- Closes the back of a drone's stabilizer ahead of the elevator, and ties its ribs together.
- Datum: the aircraft's centreline and the stabilizer's middle plane.
- The skins' insides are about 33 mm apart here, along the whole span, and are bonded to it.
- Seven ribs, 1.5 mm thick, stand at 0, ±214, ±428 and ±640.75 mm. They are slotted from the middle down, and the spar enters from below.
- A 3 mm pushrod passes at ±632 mm, 8 to 9 mm above the middle.
- At each end a corner piece takes it in a slot 1.7 mm wide. The corner's plane crosses the middle at 724 mm and leans out by 0.81 mm for each mm of height.
- Elevator load: up to 160 N, through the ribs.
- One an aircraft, twelve a year.

Its seven slots have to meet seven ribs at the right places, so I want all of them from one cut. It is a flat strip of 1.5 mm carbon plate, milled, which also sets the ribs' pitch during assembly. A laser would char the resin at the edges that are glued. The cutter is 1 mm in diameter and runs 0.5 mm past the foot of each slot, so that the round corners it leaves don't hold the ribs off.

The strip fills the space between the skins less 0.1 mm of glue at each edge. The slots are 1.7 mm wide and run from the middle up, to match ribs that are slotted from the middle down. About 16 mm of depth remains at a slot. If 80 N goes to each end, the shear there is 80 / (16 × 1.5) = 3.3 MPa; the bonded skins take the bending.

Beside each end rib a notch 12 mm wide is open from 4 mm above the middle. It clears the pushrod by more than 2 mm underneath as its horn swings. The ends are cut parallel to the corners' planes and stop 3 mm short of them, so the strip reaches well into the slots.

CAD program (FreeCAD, mm):

```python
"""Stabilizer rear spar. X runs to the left from 640 mm right of the aircraft's centreline, Y up from the stabilizer's middle plane."""

import math
import FreeCAD as App
import Part
from FreeCAD import Vector

FACE, CORE = 0.15, 1.2  # one ply of 125 g/m2 each side; round screws and along laps, more plies take the core's place
SKIN = CORE + 2 * FACE
RIB = 1.5
BOND = 0.1  # glue line; a glass scrim in it keeps aluminium off carbon
LIFT = 0.08  # each shell's rim stands this far off the parting plane, and off its joints
BOOM_Y = 820
STAB_Z, STAB_Y, STAB_LEAD, STAB_TRAIL = 442, 724, 4064, 4461
TAIL_FOIL = (0.18, 0.16, 0.165, 0.145, 0.16)
ELEVATOR_X = 4347
ELEVATOR_Y = 640
TAIL_WEB_U = -30
STAB_RIBS = 5
STAB_RIB_PITCH = 214


def foil(weights, share, chord):
    n = len(weights) - 1
    height = chord * (1 - share) * sum(w * math.comb(n, k) * share**k * (1 - share) ** (n - k) for k, w in enumerate(weights))
    return share * height * abs(height)


CANT = math.atan2(BOOM_Y - STAB_Y, STAB_Z)


def stab_skin(x):
    """The square of the skin's height over the middle plane."""
    chord = STAB_TRAIL - STAB_LEAD
    return foil(TAIL_FOIL, (x - STAB_LEAD) / chord, chord)


def height(x, depth):
    """The height over the middle plane of the surface that lies depth under the skin."""
    here = stab_skin(x)
    tilt = (stab_skin(x + 0.05) - stab_skin(x - 0.05)) ** 2 * 25
    return math.sqrt(here) - depth * math.sqrt(1 + tilt / here)


MITRE = math.tan(math.pi / 4 - CANT / 2)
STAB_RIB_V = [ELEVATOR_Y + (k - (STAB_RIBS - 1) / 2) * STAB_RIB_PITCH for k in range(STAB_RIBS)]


def rear_spar(x, ribs, links):
    """It enters the ribs from below; notches beside them let the pushrods through."""
    top = min(height(x + off, SKIN + BOND) for off in (-RIB / 2, RIB / 2)) + LIFT
    middle = STAB_Y - 2 * RIB
    long, short = middle + MITRE * top, middle - MITRE * top
    corners = [
        Vector(ELEVATOR_Y - short, -top, -RIB / 2),
        Vector(ELEVATOR_Y + short, -top, -RIB / 2),
        Vector(ELEVATOR_Y + long, top, -RIB / 2),
        Vector(ELEVATOR_Y - long, top, -RIB / 2),
    ]
    web = Part.Face(Part.makePolygon(corners + corners[:1])).extrude(Vector(0, 0, RIB))

    slot = RIB + 2 * BOND
    notches = [Part.makeBox(slot, 200, RIB, Vector(v - slot / 2, 0, -RIB / 2)) for v in ribs]
    notches += [Part.makeBox(12, 200, RIB, Vector(v + way * 5 - 6, 4, -RIB / 2)) for v, way in links]
    return web.cut(notches).removeSplitter()


span = 2 * ELEVATOR_Y

result = rear_spar(ELEVATOR_X + TAIL_WEB_U, [-RIB / 2, *STAB_RIB_V, span + RIB / 2], [(0, 1), (span, -1)])
Part.show(result)
```
